- Needed: 600 a year, from a small shop without press tools.
- The key locks the moving arm of a brass wall lamp. The user turns it with one hand while the other holds the lamp's head.
- It screws onto an M6 stud that stands 11.4 mm above a 12 mm washer.
- The washer lies on a flat-topped jaw, 34 mm long, that reaches 21 mm to one side of the stud and 20 mm to the other. Fingers must not scrape on it.
- It has to take 2 N m from the fingers, and about 1,670 N of pull from the stud.
- It may stop at any angle and must still be easy to grip.
- It is the most visible piece of the lamp: bare brass, dry room.

A key that can stop anywhere suits three wings at 120 degrees: thumb and two fingers find a hold at every angle. Each wing ends in a 13 mm ball, 16 mm from the axis. Shared between three, 2 N m is about 42 N a finger.

The wings rise as they go out, so the balls' centres are 20 mm above the washer and their undersides 13.5 mm. Fingers stay well above the jaw.

The hub is 13 mm across and 17 mm high, tapped M6 right through, so the whole 11.4 mm of stud engages.

Lost-wax casting in CC754S brass makes this shape in one piece. The die parts through the middle of the balls and dips along the wings to the hub. The 7 mm wings can't be trusted to feed balls that are thicker than themselves, and chills are of little use in a hot, fired mould. So each ball gets its own gate from below, beside the hub's gate at the seat, and the balls' gates are ground off. The seat is then faced, the hole tapped, and the key tumbled and polished.

The model, in OpenSCAD:

```openscad
// Wing key.

$fn = 96;

M6 = 6;
WING_HUB_D = 13;
WING_HUB_H = 17;
WING_T = 7;
WING_BALL_D = 13;
WING_REACH = 16;
WING_RISE = 20;
WINGS = 3;

eps = 0.01;

module wing() {
    root = WING_HUB_D / 2 - 2;
    ball = WING_BALL_D / 2;
    fillet = 0.4 * WING_T;
    slope = atan2(WING_RISE - ball / 2 - 0.5, WING_REACH + ball / 2 - root);

    intersection() {
        // side outline, open by eps along the sloping underside
        rotate([90, 0, 0])
            linear_extrude(2 * WING_T, center = true)
                polygon([
                    [root, 0.5 - eps],
                    [WING_REACH + ball / 2 + eps, WING_RISE - ball / 2 - eps],
                    [WING_REACH, WING_RISE],
                    [WING_REACH - ball + 0.5, WING_RISE],
                    [root, WING_HUB_H - 2]
                ]);

        // wing thickness, with both long lower edges rounded
        translate([root, 0, 0.5])
            rotate([0, -slope, 0])
                rotate([90, 0, 90])
                    linear_extrude(4 * WING_REACH, center = true)
                        hull() {
                            for (side = [-1, 1])
                                translate([side * (WING_T / 2 - fillet), fillet])
                                    circle(r = fillet);
                            translate([-WING_T / 2, fillet])
                                square([WING_T, WING_HUB_H]);
                        }
    }

    translate([WING_REACH, 0, WING_RISE])
        sphere(r = ball);
}

module wing_key_casting(stock = 0) {
    translate([0, 0, -stock])
        cylinder(d = WING_HUB_D, h = WING_HUB_H + stock);
    for (i = [0 : WINGS - 1])
        rotate([0, 0, 180 + i * 360 / WINGS])
            wing();
}

difference() {
    wing_key_casting();
    translate([0, 0, -eps])
        cylinder(d = M6, h = WING_HUB_H + 2 * eps);
}
```
